- Four to a craft, 12,000 a year: the foot and bumper under each motor of a small quadcopter.
- Datum: motor axis at the level of the guard's sole; x points outward along the arm, z up, mm. The battery pack hangs under the body from z = 0 down, so the craft rests on the pack and a guard meets the ground tilted.
- It fits the plate's motor pad, z = 3 to 6.5. Pad corners (x, ±y, radius): (-7.3, 4.9, 2), (-5.3, 6.9, 1.2), (-3, 5.4, 2), (0.6, 5.4, 2), (3.6, 8, 0.6), (7.9, 5.8, 0.6), (6.2, 3, 1.5).
- The arm leaves toward -x with wires on top; keep that side open.
- On the motor axis the plate has a 4.4 mm hole, in which the motor's shaft ends at z = 5.2.
- Four motor screws at 45° on a 9 mm circle come from below. Each has a 3 mm step from z = 1.5 to 3 that seats on the plate, and a head 4.2 mm across and 1.1 mm high under it.
- Takes 30 N upward on landing, and scrapes along concrete.

Scraping and knocks call for a tough, elastic material, so this is TPU, moulded in a plain two-part tool.

Below the plate it is a 3 mm skid that follows the pad. Its edge slopes in at 45° to a 14.6 mm sole, so it slides instead of catching. From x = 1 outward a wall of up to 1 mm rises the full 3.5 mm of the plate and cups the two prongs, with 0.3 mm of play. The arm's side stays open.

The screw holes are 3.3 mm, so the steps pass through and clamp metal to plate; the motor's grip doesn't depend on soft plastic. Recesses of 4.6 mm, 1.5 mm deep, keep the heads 0.4 mm above the sole, and the 1.5 mm floor above them is what the heads hold.

Flat on about 80 mm² of sole, 30 N is under 0.4 MPa and sinks it only some 0.04 mm. With the pack on, the craft tips onto the sole's edge instead, where the pressure is higher and the guard sinks deeper. It saves the plate from wear more than it softens the landing.

The part in CadQuery (millimetres):

```python
"""Motor guard."""

import math
import cadquery as cq

PLATE_Z, PLATE_T = 3, 3.5
DECK = PLATE_Z + PLATE_T
STEP_L = 1.5
EDGE_R = 0.6
PAD = [(-7.3, 4.9, 2), (-5.3, 6.9, 1.2), (-3, 5.4, 2), (0.6, 5.4, 2), (3.6, 8, EDGE_R), (7.9, 5.8, EDGE_R), (6.2, 3, 1.5)]
SHAFT_HOLE_D, MOTOR_CIRCLE = 4.4, 9  # four M2 on a 9 mm circle
GUARD_WALL, GUARD_PLAY, GUARD_CUP_FROM, GUARD_SOLE_D = 1, 0.3, 1, 14.6
GUARD_SEAT, GUARD_HOLE_D, GUARD_SINK_D, GUARD_BOSS_D = PLATE_Z - STEP_L, 3.3, 4.6, 6.2


def rounded(corners, z=0):
    """A closed outline at height z through corners (x, y, radius)."""
    path = cq.Workplane("XY", origin=(0, 0, z))
    for k, (x, y, r) in enumerate(corners):
        here = cq.Vector(x, y)
        back = (cq.Vector(*corners[k - 1][:2]) - here).normalized()
        on = (cq.Vector(*corners[(k + 1) % len(corners)][:2]) - here).normalized()
        half = back.getAngle(on) / 2
        reach = r / math.tan(half)
        start, end = here + back * reach, here + on * reach
        middle = here + (back + on).normalized() * (r / math.sin(half) - r)
        path = path.lineTo(start.x, start.y) if k else path.moveTo(start.x, start.y)
        path = path.threePointArc((middle.x, middle.y), (end.x, end.y))
    return path.close()


def motor_holes(diameter, depth):
    """Four cylinders on the motor's screw circle."""
    return (
        cq.Workplane("XY")
        .polarArray(MOTOR_CIRCLE / 2, 45, 360, 4)
        .circle(diameter / 2)
        .extrude(depth)
    )


PAD_OUTLINE = [*((a, -b, r) for a, b, r in PAD), *reversed(PAD)]


def make_motor_guard():
    cup = (
        cq.Workplane("XY")
        .polyline([(a, b) for a, b, _ in PAD_OUTLINE])
        .close()
        .offset2D(GUARD_PLAY + GUARD_WALL, "intersection")
        .extrude(DECK)
        .intersect(
            cq.Workplane("XY", origin=(GUARD_CUP_FROM, 0, 0))
            .box(20, 40, DECK, centered=(False, True, False))
        )
    )
    pocket = rounded(PAD_OUTLINE, PLATE_Z).offset2D(GUARD_PLAY).extrude(PLATE_T)
    # a skid under the pad: its edge slopes in to the sole
    skid = (
        cq.Workplane("XZ")
        .polyline([(0, 0), (GUARD_SOLE_D / 2, 0), (GUARD_SOLE_D / 2 + DECK, DECK), (0, DECK)])
        .close()
        .revolve(360, (0, 0, 0), (0, 1, 0))
    )
    return (
        rounded(PAD_OUTLINE)
        .extrude(PLATE_Z)
        .union(motor_holes(GUARD_BOSS_D, PLATE_Z))
        .union(cup)
        .cut(pocket)
        .intersect(skid)
        .cut(cq.Workplane("XY").circle(SHAFT_HOLE_D / 2 - 0.5).extrude(PLATE_Z))
        .cut(motor_holes(GUARD_HOLE_D, PLATE_Z))
        .cut(motor_holes(GUARD_SINK_D, GUARD_SEAT))
    )


result = make_motor_guard()
```
